The electronics of a cleaning robot lie on top of its 100 mm wide beam, under a hood, and need a floor that is wider than the beam. With x across and y along from the robot's middle, a control box stands on four M4 screws at (±72, -754 ± 135) and a 3.1 kg battery on four M5 at (±75, -402 ± 75). Two brackets for the hood are riveted at x = ±76, y = -1166 and -281. The hood's inside is 184 mm wide and flares near its end at y = -1213; a beam socket 112 mm wide stands 5.5 mm proud beyond y = -1154. Leads rise from the beam through a 62 x 30 slot at y = -1110. Three more rise through a 10 mm hole in the beam at (-22, -538), and one beside the beam at (72, -1194). Hands reach under the long edges. 3,000 a year.

Everything stands on one level, so a flat sheet will do: 2 mm 5052-H32, cut by laser with all its holes and no bends. Eight rivets in two lines, 38 mm each side of the middle, tie it to the beam.

It is 182 mm wide, about 1 mm inside the hood on each side, with ears that follow the flare. A notch 116 mm wide clears the socket by 2 mm at each side. The slot matches the one in the beam, and two 10 mm holes take grommets for four more leads.

The battery's holes are 6.4 mm for clinch nuts, so it is screwed down from above alone. The underside's outer edge has a 0.3 mm chamfer, so it does not cut a hand.

The model, in FreeCAD:

```python
"""Tray."""

import math

import FreeCAD as App
import Part
from FreeCAD import Vector

MODULE, ROW_PLAY = 2256, 34  # the play lets the robot skew past a module that lies 50 mm up or down the slope
WHEEL_D = 124
END_Y = (MODULE + ROW_PLAY + WHEEL_D) / 2  # middle of the robot to the roller axes
CLEAR = {3: 3.4, 4: 4.5, 5: 5.5, 6: 6.6}
RIVET_HOLE = 4.9
CLINCH_HOLE = {4: 5.4, 5: 6.4}
RIM_Z = 6
SLOT_Y = 1110
SLOT_L = 62
FEED_SLOT_W = 30  # the slot passes a motor's plug
SOCKET_Z = -53
HOOD_Y = (-END_Y - RIM_Z + 0.2, -247)
HOOD_FLARE, HOOD_FLARE_L = 35, 105
BRIDGE_Y = (-1166, -281)
SHEET = 2
TRAY_HALF, TRAY_END_Y, TRAY_NOTCH = 91, -257, 58
TRAY_EDGE = 0.3  # the underside's edge is broken, where a hand lifts the robot
TRAY_RIVETS = [(x, y) for y in (-1070, -940, -590, -281) for x in (38, -38)]
TRAY_CABLE, FEED_HOLE, GROMMET_HOLE = (72, -1194), (-22, -538), 10
BRIDGE_RIVET_X = 76
BATTERY_Y = -402
BATTERY_SCREWS = [(x, BATTERY_Y + y) for x in (75, -75) for y in (75, -75)]
CONTROL_Y = -754
CONTROL_FEET = [(x, y) for x in (72, -72) for y in (135, -135)]


def moved(points, x=0, y=0):
    return [(px + x, py + y) for px, py in points]


BRIDGE_RIVETS = [(s * BRIDGE_RIVET_X, y) for y in BRIDGE_Y for s in (1, -1)]


def tray_floor():
    """The floor under the hood, with ears that follow the hood's flare"""
    near, tangent, socket = HOOD_Y[0] + 3, HOOD_Y[0] + HOOD_FLARE_L, -END_Y - SOCKET_Z + 2
    ear = TRAY_HALF + HOOD_FLARE - 4
    # the flare's arc leaves the straight side at a tangent
    dx, dy = ear - TRAY_HALF, tangent - near
    radius = (dx**2 + dy**2) / (2 * dx)
    half_angle = math.atan2(dy, radius - dx) / 2
    mid_x = TRAY_HALF + radius * (1 - math.cos(half_angle))
    mid_y = tangent - radius * math.sin(half_angle)

    right = Part.Arc(Vector(ear, near), Vector(mid_x, mid_y), Vector(TRAY_HALF, tangent)).toShape()
    sides = Part.makePolygon([
        Vector(TRAY_HALF, tangent),
        Vector(TRAY_HALF, TRAY_END_Y - 6),
        Vector(TRAY_HALF - 6, TRAY_END_Y),
        Vector(-(TRAY_HALF - 6), TRAY_END_Y),
        Vector(-TRAY_HALF, TRAY_END_Y - 6),
        Vector(-TRAY_HALF, tangent),
    ])
    left = Part.Arc(Vector(-TRAY_HALF, tangent), Vector(-mid_x, mid_y), Vector(-ear, near)).toShape()
    notch = Part.makePolygon([
        Vector(-ear, near),
        Vector(-TRAY_NOTCH, near),
        Vector(-TRAY_NOTCH, socket),
        Vector(TRAY_NOTCH, socket),
        Vector(TRAY_NOTCH, near),
        Vector(ear, near),
    ])
    return Part.Face(Part.Wire([right, sides, left, notch]))


def tray_holes():
    """The feed slot and the round holes, as solids that pass through the sheet"""
    r, x = FEED_SLOT_W / 2, (SLOT_L - FEED_SLOT_W) / 2
    slot = Part.Wire([
        Part.LineSegment(Vector(-x, -r), Vector(x, -r)).toShape(),
        Part.Arc(Vector(x, -r), Vector(x + r, 0), Vector(x, r)).toShape(),
        Part.LineSegment(Vector(x, r), Vector(-x, r)).toShape(),
        Part.Arc(Vector(-x, r), Vector(-x - r, 0), Vector(-x, -r)).toShape(),
    ])
    holes = [Part.Face(slot).extrude(Vector(0, 0, SHEET + 2)).translated(Vector(0, -SLOT_Y, -1))]
    for points, d in (
        (TRAY_RIVETS + BRIDGE_RIVETS, RIVET_HOLE),
        (moved(CONTROL_FEET, 0, CONTROL_Y), CLEAR[4]),
        (BATTERY_SCREWS, CLINCH_HOLE[5]),
        ([TRAY_CABLE, FEED_HOLE], GROMMET_HOLE),
    ):
        holes += [Part.makeCylinder(d / 2, SHEET + 2, Vector(px, py, -1)) for px, py in points]
    return holes


tray = tray_floor().extrude(Vector(0, 0, SHEET))
tray = tray.makeChamfer(TRAY_EDGE, [e for e in tray.Edges if e.CenterOfMass.z < 0.01])
tray = tray.cut(tray_holes())

result = tray
Part.show(result)
```
